We need a plate that mounts a 400 W servo motor on a robot's elbow casing and closes the grease-filled pocket of its spur gears.

Datum: axis of the driven shaft, on the casing's face. The motor's axis is at (0, 31).
- Motor: flange 60 square, pilot 50 x 3, four M5 on a 70 circle. Its gear, 32 mm over the tips, is already on the shaft and goes in through the plate. The flange must lie 14 mm behind the casing's face. An O-ring in the flange, in a groove 58 mm across round the pilot, seals on the plate.
- Driven shaft: its end, with a lock nut 22 across, sticks out of the casing by 7 mm.
- Pocket: 37 mm wide with round ends about both axes.
- A cable way of 30 mm diameter opens in the casing at (−54, −4) and must stay free.
- The casing's face ends at a wall at y −25, which the plate must clear.

Peak motor torque is 3.9 N m. The gears' centre distance must come back after the plate has been off. 400 a year.

The motor's position sets the gear mesh, so the plate needs a true pilot bore and dowels. It is milled from 6061 in two set-ups. Sheet couldn't hold the pilot, the nut's recess and blind threads.

The thickness is the given 14 mm. On the motor's side is the 50 mm pilot seat, 3.5 deep, with a 33 mm hole through which the 32 mm gear passes. On the casing's side a 24 mm recess, 8 deep, clears the lock nut. The M5 motor threads are blind, so grease can't creep out along them. The flat joint with the casing has no groove for a seal, so it must be put together with liquid sealant all round the pocket, or grease will seep out.

The outline is 78 x 87 mm. Its edge at x −36 keeps 3 mm from the cable way. That leaves only 6 mm beside the motor, too little for a screw. So three of the four M5 plate screws stand in a row at x 36, and the fourth at (−30, −13), below the motor. Their heads are sunk by 5 mm.

Two 4 mm dowels at (−29, 19) and (36, 35) restore the centre distance. At peak torque the teeth push with 3.9 / 0.015 = 260 N, which is light work for them.

The model, in CadQuery:

```python
"""J4 motor plate, in the frame of the elbow casing: the brief's datum is at (158, 34, 70), X and Y run the same way, and the motor lies toward -Z."""

import math
import cadquery as cq

POINT = math.tan(math.radians(20))  # 140 degree drills
LEAD = 0.5


def polar(r, angle):
    return r * math.cos(math.radians(angle)), r * math.sin(math.radians(angle))


def circle_of(count, diameter, start=0):
    return tuple(polar(diameter / 2, start + 360 * k / count) for k in range(count))


def turned(profile):
    """Revolves a profile of (diameter, height) about Z."""
    points = [(d / 2, h) for d, h in profile]
    return cq.Workplane("XZ").polyline(points).close().revolve(360, (0, 0), (0, 1))


def drilled(d, depth, core, deep):
    """A blind hole down from the origin, over the full depth of its drilled core."""
    return turned([(0, 0), (d, 0), (d, -depth), (core, -depth), (core, -deep), (0, -deep - core / 2 * POINT)])


def bore(d, depth, lead=LEAD):
    """A round seat down from the origin, with a lead-in at its mouth."""
    return turned([(0, 0), (d + 2 * lead, 0), (d, -lead), (d, -depth), (0, -depth)])


def upward(cutter):
    return cutter.rotate((0, 0, 0), (1, 0, 0), 180)


MOTOR_PILOT, MOTOR_CIRCLE = 50, 70
PILOT_HIGH = 3
SPUR_CENTRES = 31
PLATE_THICK, PLATE_HOLE = 14, 33
NUT_ROOM = (24, 8)

NECK_LOW = 70
J4_OFFSET = 34
PLATE_LOW = NECK_LOW - PLATE_THICK
MOTOR = (158, J4_OFFSET + SPUR_CENTRES)
SHAFT = (158, J4_OFFSET)
J4_PLATE_SCREWS = ((128, -21), (194, -21), (194, -86), (194, -53))  # seen from the motor's side
J4_PLATE_DOWELS = ((129, 53), (194, 69))

part = (
    cq.Workplane("XY", origin=(122, 10, PLATE_LOW))
    .box(78, 87, PLATE_THICK, centered=False)
    .edges("|Z")
    .fillet(6)
)

# seat of the motor's pilot, room for the nut and the way between motor and gear
part = part.cut(upward(bore(MOTOR_PILOT, PILOT_HIGH + 0.5)).translate((*MOTOR, PLATE_LOW)))
part = part.cut(bore(*NUT_ROOM).translate((*SHAFT, NECK_LOW)))
part = part.cut(
    cq.Workplane("XY", origin=(*MOTOR, PLATE_LOW)).circle(PLATE_HOLE / 2).extrude(PLATE_THICK)
)

# M5 taps for the motor
motor_tap = upward(drilled(5, 9, 4.2, 11.4))
for x, y in circle_of(4, MOTOR_CIRCLE, 45):
    part = part.cut(motor_tap.translate((MOTOR[0] + x, MOTOR[1] + y, PLATE_LOW)))

# clearance holes for the M5 plate screws, sunk down to the heads
back = cq.Workplane(cq.Plane(origin=(0, 0, PLATE_LOW), xDir=(1, 0, 0), normal=(0, 0, -1)))
part = part.copyWorkplane(back).pushPoints(J4_PLATE_SCREWS).cboreHole(5.5, 10, 5)

# reamed slip fits for the dowels
dowel_hole = drilled(4.02, 7, 3.8, 9)
for x, y in J4_PLATE_DOWELS:
    part = part.cut(dowel_hole.translate((x, y, NECK_LOW)))

result = part
```
